This is the front shell of a toy robot's head, which children tip back by hand as a lid. It carries the face, visor and infrared receiver.

Datum: the head's underside, in the middle of the flat joint with the rear shell. At the joint the outline is 55 mm wide up to 14 mm high, 50 at 24.5, 40 at 30 and 12 at 39.5.

- Rear shell: sockets 4.1 mm wide and 1.15 deep, 17.8 mm each side and 7 up, with 2.6 mm screws from behind.
- Visor: flat back 21.5 mm forward, 21 mm wide at 0.4 up, 11.2 at 15.6.
- Face plate: 2.5 mm pegs, 6 mm each side and 25 up, ending 20 mm forward.
- Circuit board: 26 × 18 mm, centred 12.5 up, front face 14 mm forward, 2.4 mm holes 10 mm each side and 18 up, for 2.2 × 6.5 mm tapping screws from behind. Its receiver, 9.5 up, looks out through the visor.

It must survive 0.9 m falls. 100,000 a year.

Everything on this shell faces forward or back, so I draw it along that line and mould it in ABS with 1.8 mm walls.

The visor sits in a recess that follows its outline with 0.15 mm to spare and runs out at the underside. A 1.5 mm shelf backs it. The window in that shelf is 11.2 mm high, 16.4 mm wide below and 8.8 above, so the receiver sees out while the visor keeps a rim to bond to.

The board stands on two 4.4 mm posts, which leaves 6 mm between it and the shelf for receiver and lamps. Two 4.8 mm posts with 3.9 mm spigots meet the rear shell's sockets. The spigots locate the joint, and the screws only clamp it.

The face plate's pegs enter 2.6 mm holes. A shallow groove down each ear is styling.

The part in FreeCAD (millimetres):

```python
"""Head front."""

import math
import FreeCAD as App
import Part
from FreeCAD import Vector

WALL = 1.8
LEAN = math.tan(math.radians(2))  # draft of the shells' sides
RIB_DRAFT = 0.6
LINE_W, LINE_DEEP = 0.8, 0.4  # panel lines
X, Y, Z = Vector(1, 0, 0), Vector(0, 1, 0), Vector(0, 0, 1)


def both(points):
    """An outline that is symmetric about u = 0, from its right side going up."""
    return [*points, *((-p[0], *p[1:]) for p in points[::-1] if p[0])]


def sides_of(points):
    return list(zip(points, [*points[1:], points[0]]))


def normals(points):
    """The inward normal of each side of an outline."""
    sides = sides_of(points)
    way = math.copysign(1, sum(a[0] * b[1] - a[1] * b[0] for a, b in sides))
    return [Vector(a[1] - b[1], b[0] - a[0], 0).normalize() * way for a, b in sides]


def inset(points, by):
    """An outline (u, v, corner) with each side moved inward, by one amount or by its own."""
    inward, out = normals(points), []
    by = by if isinstance(by, list) else [by] * len(points)
    for k, p in enumerate(points):
        m, n, a, b = inward[k - 1], inward[k], by[k - 1], by[k]
        det = m.x * n.y - m.y * n.x
        du, dv = (a * n.y - b * m.y) / det, (b * m.x - a * n.x) / det
        before = points[k - 1]
        hollow = (before[0] - p[0]) * n.x + (before[1] - p[1]) * n.y < 0
        r = p[2] if len(p) > 2 else 0
        out.append((p[0] + du, p[1] + dv, r and max(r + min(a, b) * (1 if hollow else -1), 0.5)))
    return out


def outline(points, place, arcs=True):
    """A closed wire through (u, v, corner). The corner is an arc of that radius, or a blend that reaches so far along each side."""
    spots = [place(*p[:2]) for p in points]
    size = [p[2] if len(p) > 2 else 0 for p in points]
    bends, edges = [], []
    for k, c in enumerate(spots):
        near = [(spots[j] - c, 0.47 if size[j] else 0.9) for j in (k - 1, (k + 1) % len(spots))]
        if not size[k]:
            bends.append((c, c, None))
        elif arcs:
            angle = near[0][0].getAngle(near[1][0])
            reach = min(size[k] / math.tan(angle / 2), *(d.Length * share for d, share in near))
            a, b = [c + d * (reach / d.Length) for d, _ in near]
            crown = c + ((a + b) / 2 - c) / (1 + math.sin(angle / 2))
            bends.append((a, b, Part.Arc(a, crown, b).toShape()))
        else:
            a, b = [c + d * (min(size[k], d.Length * share) / d.Length) for d, share in near]
            curve = Part.BezierCurve()
            curve.setPoles([a, a + (c - a) * 0.57, b + (c - b) * 0.57, b])
            bends.append((a, b, curve.toShape()))
    for (_, b, bend), (a, _, _) in sides_of(bends):
        if bend:
            edges.append(bend)
        edges.append(Part.makeLine(b, a))
    return Part.Wire(edges)


def prism(points, start, end, draft=0):
    """An outline in x and z, drawn along Y from start to end, tapering by the draft."""
    near = outline(points, lambda u, v: Vector(u, start, v))
    if draft:
        far = inset(points, abs(end - start) * math.tan(math.radians(draft)))
        return Part.makeLoft([near, outline(far, lambda u, v: Vector(u, end, v))], True, True)
    return Part.Face(near).extrude(Y * (end - start))


def rod(at, d, start, end, draft=0):
    """A round bar or hole along Y: d across at its start, growing by the draft."""
    long = abs(end - start)
    base, way = Vector(at[0], start, at[1]), Y * math.copysign(1, end - start)
    if draft:
        return Part.makeCone(d / 2, d / 2 + long * math.tan(math.radians(draft)), long, base, way)
    return Part.makeCylinder(d / 2, long, base, way)


def flowing(rows, steps=160):
    """Closely spaced rows of numbers on curves that pass through the given rows and never overshoot them."""
    gaps = [math.hypot(b[0] - a[0], max(abs(q - p) for k, (p, q) in enumerate(zip(a, b)) if k % 3)) for a, b in zip(rows, rows[1:])]
    rates = [[(q - p) / h for p, q in zip(a, b)] for a, b, h in zip(rows, rows[1:], gaps)]
    slopes = [rates[0], *([2 * p * q / (p + q) if p * q > 0 else 0 for p, q in zip(a, b)] for a, b in zip(rates, rates[1:])), rates[-1]]
    out = []
    for i in range(steps + 1):
        s, k = i * sum(gaps) / steps, 0
        while k < len(gaps) - 1 and s > gaps[k]:
            s, k = s - gaps[k], k + 1
        t, h = s / gaps[k], gaps[k]
        out.append([(1 + 2 * t) * (1 - t) ** 2 * a + t * (1 - t) ** 2 * h * p + t * t * (3 - 2 * t) * b + t * t * (t - 1) * h * q
                    for a, b, p, q in zip(rows[k], rows[k + 1], slopes[k], slopes[k + 1])])
    return out


def eroded(fine, wall):
    """The rows that lie a wall's thickness inside closely spaced rows, as far as there is room."""
    middles = [[((a[0] + b[0]) / 2, (a[1] + b[1]) / 2) for a, b in sides_of(points)] for _, points in fine]
    pick, sign, out = max if wall > 0 else min, math.copysign(1, wall), []
    for (at, points), own in zip(fine, middles):
        if fine[0][0] + wall - 1e-6 <= at <= fine[-1][0] - wall + 1e-6:
            near = [(sign * math.sqrt(wall ** 2 - (a - at) ** 2), m) for (a, _), m in zip(fine, middles) if abs(a - at) < abs(wall)]
            by = [pick(depth + (m[e][0] - own[e][0]) * n.x + (m[e][1] - own[e][1]) * n.y for depth, m in near)
                  for e, n in enumerate(normals(points))]
            inner = inset(points, [*by[:-1], -1])
            if wall < 0 or all((b[0] - a[0]) * (q[0] - p[0]) + (b[1] - a[1]) * (q[1] - p[1]) > 0.45 * math.dist(p[:2], q[:2]) ** 2
                               for (a, b), (p, q) in zip(sides_of(inner), sides_of(points))):
                out.append((at, inner))
    if wall < 0:
        out[0] = (out[0][0] + wall, out[0][1])
        out[-1] = (out[-1][0] - wall, out[-1][1])
    return out


def skin(rows, wall=0, tilt=1.2, count=16):
    """A smooth half solid along Z through rows (z, outline in x and -y); with a wall, the room inside it.
    It stands on its parting plane y = 0, and its end faces lean by the tilt; its room reaches 1 past that plane."""
    fine = [(r[0], list(zip(r[1::3], r[2::3], r[3::3]))) for r in flowing([[at, *(n for p in points for n in p)] for at, points in rows])]
    if wall:
        fine = eroded(fine, wall)
    run = [0]
    for (a, ps), (b, qs) in zip(fine, fine[1:]):
        run.append(run[-1] + math.hypot(b - a, max(math.dist(p[:2], q[:2]) for p, q in zip(ps, qs))))
    wires = []
    for k in range(count):
        share = (1 - math.cos(math.pi * k / (count - 1))) / 2  # sections crowd toward the ends, which keeps the loft fair
        s = run[-1] * share
        j = next(i for i in range(1, len(run)) if run[i] >= s - 1e-6)
        t, (a, ps), (b, qs) = (s - run[j - 1]) / (run[j] - run[j - 1]), fine[j - 1], fine[j]
        points = [[m + t * (n - m) for m, n in zip(p, q)] for p, q in zip(ps, qs)]
        z, slope = a + t * (b - a), math.tan(math.radians(tilt)) * (1 - 2 * share)
        wires.append(outline(points, lambda across, deep: Vector(across, -deep, z + slope * deep), arcs=False))
    return Part.makeLoft(wires, True, False, False, 8)


def arch(wide, high, r):
    """Half a section: so wide to each side on the parting plane, so high, with its two corners blended."""
    return [(wide, 0, 0), (wide - LEAN * high, high, r), (-wide + LEAN * high, high, r), (-wide, 0, 0)]


def stroke(points, width=LINE_W):
    """The outline of a line of that width through (u, v, corner)."""
    spots, sides = [Vector(p[0], p[1], 0) for p in points], ([], [])
    for k, c in enumerate(spots):
        ways = [(b - a).normalize() for a, b in zip(spots[max(k - 1, 0):], spots[max(k, 1):k + 2])]
        across = Z.cross(ways[0] + ways[-1]).normalize()
        across = across * (width / 2 / across.dot(Z.cross(ways[0])))
        for side, spot in zip(sides, (c + across, c - across)):
            side.append((spot.x, spot.y, points[k][2] if len(points[k]) > 2 else 0))
    return sides[0] + sides[1][::-1]


POST_D, SPIGOT_D, SPIGOT_L = 4.8, 3.9, 1
PILOT, SMALL_PILOT, SMALL_POST_D = 2.1, 1.8, 4.4
FAR = 55  # reaches through any half shell


def headroom(room, at):
    """How far the room inside a shell reaches from the parting plane at that place."""
    line = Part.makeLine(Vector(at[0], 0, at[1]), Vector(at[0], -FAR, at[1]))
    return max(-v.Y for v in line.common(room).Vertexes)


HEAD = [(0, 24.5, 25.7), (12, 25, 26.3), (22, 23.5, 24.3), (30, 20, 20), (36, 14, 13.5), (39.5, 6, 5.5)]  # z, half width, front
EAR = [(0.7, 27.5, 14), (14, 27.5, 13.5), (24.5, 25, 12), (27, 22, 10.5)]


def head_skin(wall=0):
    return skin([(z, arch(wide, deep, 22)) for z, wide, deep in HEAD], wall)


def ear_skin(wall=0):
    return skin([(z, arch(wide, deep, 2.5)) for z, wide, deep in EAR], wall, count=12)


HEAD_SCREWS = [(-17.8, 7), (17.8, 7)]
VISOR_SEAT = -21.5
EYES_Y = -14
EYES_Z = 12.5
EYES_HOLES = [(-10, 5.5), (10, 5.5)]
FACE_PEGS = [(-6, 25), (6, 25)]


def visor_notch(gap):
    return prism(both([(10.5 + 1.1 + gap, -3), (5.6 + gap * 0.7, 15.6 + gap, 1.2)]), VISOR_SEAT, -40, -RIB_DRAFT)


room = head_skin(WALL).fuse(ear_skin(WALL))
posts = [(x, EYES_Z + z) for x, z in EYES_HOLES]
hollow = room.cut([
    *(rod(at, POST_D, 2, -FAR, RIB_DRAFT) for at in HEAD_SCREWS),
    prism(both([(13, 0), (6.8, 17.2)]), VISOR_SEAT + 1.5, -40, -1),
    *(rod(at, SMALL_POST_D, EYES_Y, -FAR, RIB_DRAFT) for at in posts),
])
shell = head_skin().fuse(ear_skin()).removeSplitter().cut(hollow)

# spigots and pilot holes
shell = shell.fuse([rod(at, SPIGOT_D, -0.5, SPIGOT_L, -2) for at in HEAD_SCREWS])
shell = shell.cut([rod(at, PILOT + 0.1, 2, -min(headroom(room, at) - 0.3, 22), -RIB_DRAFT) for at in HEAD_SCREWS])

shell = shell.cut([
    visor_notch(0.15),
    prism(both([(8.2, 3), (4.4, 14.2, 0.8)]), VISOR_SEAT + 2, VISOR_SEAT - 1),
    *(rod(at, SMALL_PILOT, EYES_Y + 1, EYES_Y - 6) for at in posts),
    *(rod(at, 2.6, -15, -40) for at in FACE_PEGS),
])
groove = prism(stroke([(25.7, 2.5), (25.6, 14, 20), (23.5, 22.5)]), -9, -20)
groove = groove.cut(ear_skin(LINE_DEEP)).cut(head_skin(-0.2))
shell = shell.cut([groove, groove.mirror(Vector(0, 0, 0), X)])  # down each ear

result = shell
Part.show(result)
```
